Sixteen of these hold the stainless liquid pipes on each sprayer's booms, 1,920 a year. Measured from the axis of the 25 mm pipe, a 6 mm thick bracket lies 20 mm in front, with an M6 thread 23 mm to one side; a spanner reaches it only from behind, and the valves on the pipe leave 83 mm free along it. Shaking loads each clamp with about 30 N, and the pipe must neither slide nor turn, in spray and sun. The liquid carries the return current of the nozzles' charge, so the pipe must be earthed: on one clamp of each pipe, the screw also holds an earth strap from the pipe.

The load is small, so the aim is few pieces and quick fitting. One block does both jobs: a single M6 screw from behind closes a slit, which grips the pipe, and runs on into the bracket.

Acetal is springy enough to close on the pipe, doesn't corrode and doesn't scratch stainless. Plain acetal turns brittle in the sun, so the plate is a black, UV-stabilised grade. Acetal also insulates, so the current goes round the block: through the strap to the screw, and through the screw into the steel bracket. The profile is the same through the thickness, so it is cut by water jet from 15 mm plate without a mould. A laser would taper and melt so thick a cut, and acetal gives off formaldehyde when it burns. Only the screw hole is drilled, across the slit.

The block is 51 × 39 mm. Its front face lies 20 mm from the pipe's axis, flat on the bracket. The bore is 25 mm, the pipe's own size, and the 3 mm slit leaves room to squeeze. At least 6.5 mm of wall surrounds the pipe. The 15 mm thickness leaves 4.2 mm on each side of the 6.6 mm screw hole.

The model, in build123d:

```python
"""Pipe clamp. One screw across the slit grips the pipe and holds the clamp on its bracket."""

import math
from collections import namedtuple
from build123d import *

X, Y, Z = Vector(1, 0, 0), Vector(0, 1, 0), Vector(0, 0, 1)
CUT = Mode.SUBTRACT
Section = namedtuple("Section", "w h wall r")
Bore = namedtuple("Bore", "at along d depth pitch thread", defaults=[0, 0])
M6 = (6, 1)
M10 = (10, 1.5)
M12 = (12, 1.75)
G18 = (9.73, 0.907)
G12 = (20.96, 1.814)
CLEAR = {4: 4.5, 5: 5.5, 6: 6.6, 8: 9, 10: 11, 12: 13.5}
FRAME_TUBE = Section(60, 60, 5, 7.5)
BAR_TUBE = Section(40, 40, 4, 5)
SLEEVE_TUBE = Section(50, 50, 4, 6)
REAR_Y = 60
HALF = FRAME_TUBE.w / 2
LUG_T = 15
LUG_XS = (405, 475, 545)
MAST_X = 33.5
CAT2_PIN = 28
TOP_PIN = 25.4
CAT3_TOP = 31.75
LINCH_HOLE = 12
LINCH_GAP = 8.5
PIN_END = 18
TANK_H = 550
TANK_WALL = 7
TANK_Y = 515
NECK_X = 70
NECK_H = 16
RING_PCD = 314
PORT_X = 430
RETURN_Y = 705
PORT_D = 27
SUMP_H = 45
VENT_AT = (300, 230)
PLATE_T = 10
SWING_R = 105
SWING_SLOT = 90
DISC_T = 10
HUB_PCD = 60
STOP_BLOCK = (40, 40, REAR_Y - HALF - PLATE_T)
SOCKET_Y = -32
SET_SCREW_XS = (125, 175)
SCREW_PAD, PAD_X = (100, 36, 8), sum(SET_SCREW_XS) / 2
BAR_HALF = BAR_TUBE.w / 2
PIPE_X = -103
PIPE_D = 25
STRAP_T = 6
CLAMP_T, CLAMP_BOLT, CLAMP_BACK = 15, 23, 19
HINGE_T = STRAP_T
HINGE_R = 45
BUSH_D = 18
JACK_LUG = (40, 30, 10)
BLOCK = (46, 230, 72)
BLOCK_BORE_Z = 48
BLOCK_BOLT_YS, BLOCK_BOLT_Z = (20, 210), 14
SPRAY_VALVE_YS, REGULATOR_Y = (50, 180), 115


def polar(r, degrees):
    return r * math.cos(math.radians(degrees)), r * math.sin(math.radians(degrees))


def face_bores(points, t, thread):
    """Tapped holes through a plate that lies about z = 0."""
    return [Bore((x, y, t / 2), -Z, thread[0], t + 1, thread[1]) for x, y in points]


HUB_BOLTS = [polar(HUB_PCD / 2, 30 + 60 * k) for k in range(6)]
SWING_BOLTS = [polar(SWING_R, 90 + SWING_SLOT / 2 + turn) for turn in (0, 180)]
HUB_L = PLATE_T - SOCKET_Y - SLEEVE_TUBE.w / 2
LOWER_PIN_L = LUG_XS[2] - LUG_XS[0] + LUG_T + LINCH_GAP + PIN_END
TOP_PIN_L = 2 * MAST_X + LUG_T + LINCH_GAP + PIN_END
RING_SCREWS = [polar(RING_PCD / 2, 30 * k) for k in range(12)]
TANK_PORTS = {"Outlet bulkhead": Vector(0, 0, -SUMP_H), "Agitator jet": Vector(PORT_X, RETURN_Y - TANK_Y, 0)}
BLOCK_BORE_X = BLOCK[0] / 2
BORES = {
    "Swing disc": face_bores(SWING_BOLTS, DISC_T, M10),
    "Stop block": face_bores([(0, 0)], STOP_BLOCK[2], M10),
    "Screw pad": face_bores([(x - PAD_X, 0) for x in SET_SCREW_XS], SCREW_PAD[2], M10),
    "Jack lug": face_bores([(0, 0)], JACK_LUG[2], M10),
    "Swing hub": [Bore((x, y, HUB_L), -Z, M10[0], HUB_L + 1, M10[1]) for x, y in HUB_BOLTS],
    "Pipe bracket": face_bores([(PIPE_X - CLAMP_BOLT, 0)], STRAP_T, M6),
    "Pipe clamp": [Bore((-CLAMP_BOLT, -CLAMP_BACK, 0), Y, CLEAR[6], CLAMP_BACK + BAR_HALF + 1)],
    "Hinge tongue": [Bore((0, -BAR_HALF, z), Y, M12[0], 2 * BAR_HALF + 1, M12[1]) for z in (0, -HINGE_R)],
    "Hinge plate": [Bore((0, 0, HINGE_T / 2), -Z, BUSH_D, HINGE_T + 1)],
    "Lower hitch pin": [Bore((CAT2_PIN / 2, 0, LOWER_PIN_L - PIN_END), -X, LINCH_HOLE, CAT2_PIN + 1)],
    "Top hitch pin": [Bore((TOP_PIN / 2, 0, TOP_PIN_L - PIN_END), -X, LINCH_HOLE, TOP_PIN + 1)],
    "Large top hitch pin": [Bore((CAT3_TOP / 2, 0, TOP_PIN_L - PIN_END), -X, LINCH_HOLE, CAT3_TOP + 1)],
    "Valve block": [Bore((BLOCK_BORE_X, 0, BLOCK_BORE_Z), Y, G12[0], SPRAY_VALVE_YS[1] + 12, G12[1], 16),
                    *[Bore((BLOCK[0], y, BLOCK_BORE_Z), -X, G12[0], BLOCK_BORE_X, G12[1], 14) for y in SPRAY_VALVE_YS],
                    Bore((BLOCK_BORE_X, REGULATOR_Y, BLOCK[2]), -Z, G12[0], BLOCK[2] - BLOCK_BORE_Z, G12[1], 14),
                    Bore((BLOCK_BORE_X, BLOCK[1], BLOCK_BORE_Z), -Y, G18[0], 42, G18[1], 11),
                    *[Bore((BLOCK[0], y, BLOCK_BOLT_Z), -X, CLEAR[8], BLOCK[0] + 1) for y in BLOCK_BOLT_YS]],
    "Tank": [*[Bore(port, Z, PORT_D, TANK_WALL + 3) for port in TANK_PORTS.values()],
             Bore((*VENT_AT, TANK_H), -Z, G18[0], TANK_WALL + 1, G18[1]),
             *[Bore((NECK_X + x, y, TANK_H + NECK_H), -Z, 2.7, TANK_WALL + 3) for x, y in RING_SCREWS]],
}


def rod(d, a, b, mode=Mode.ADD, d_end=None):
    """A cylinder, or with d_end a cone, from point a to point b."""
    a, b = Vector(a), Vector(b)
    foot = (Align.CENTER, Align.CENTER, Align.MIN)
    with Locations(Plane(a, z_dir=b - a)):
        if d_end is None:
            Cylinder(d / 2, (b - a).length, align=foot, mode=mode)
        else:
            Cone(d / 2, d_end / 2, (b - a).length, align=foot, mode=mode)


def tap_drill(d, pitch):
    return round(d - pitch, 1)


def drill(bores):
    for bore in bores:
        start, way = Vector(bore.at), Vector(bore.along)
        rod(bore.d, start - way, start + way * (bore.thread or bore.depth), CUT)
        if bore.thread:
            core, floor = tap_drill(bore.d, bore.pitch), start + way * bore.depth
            rod(core, start, floor, CUT)
            rod(core, floor, floor + way * 0.3 * core, CUT, 0)


def plate(outline, t, bores=()):
    """A flat piece about z = 0."""
    with BuildPart() as piece:
        extrude(outline.sketch, t / 2, both=True)
        drill(bores)
    return piece.part


with BuildSketch() as outline:
    with Locations((-6.5, (BAR_HALF - CLAMP_BACK) / 2)):
        RectangleRounded(51, BAR_HALF + CLAMP_BACK, 4)
    Circle(PIPE_D / 2, mode=CUT)
    with Locations((-25, 0)):
        Rectangle(30, 3, mode=CUT)

result = plate(outline, CLAMP_T, BORES["Pipe clamp"])
```
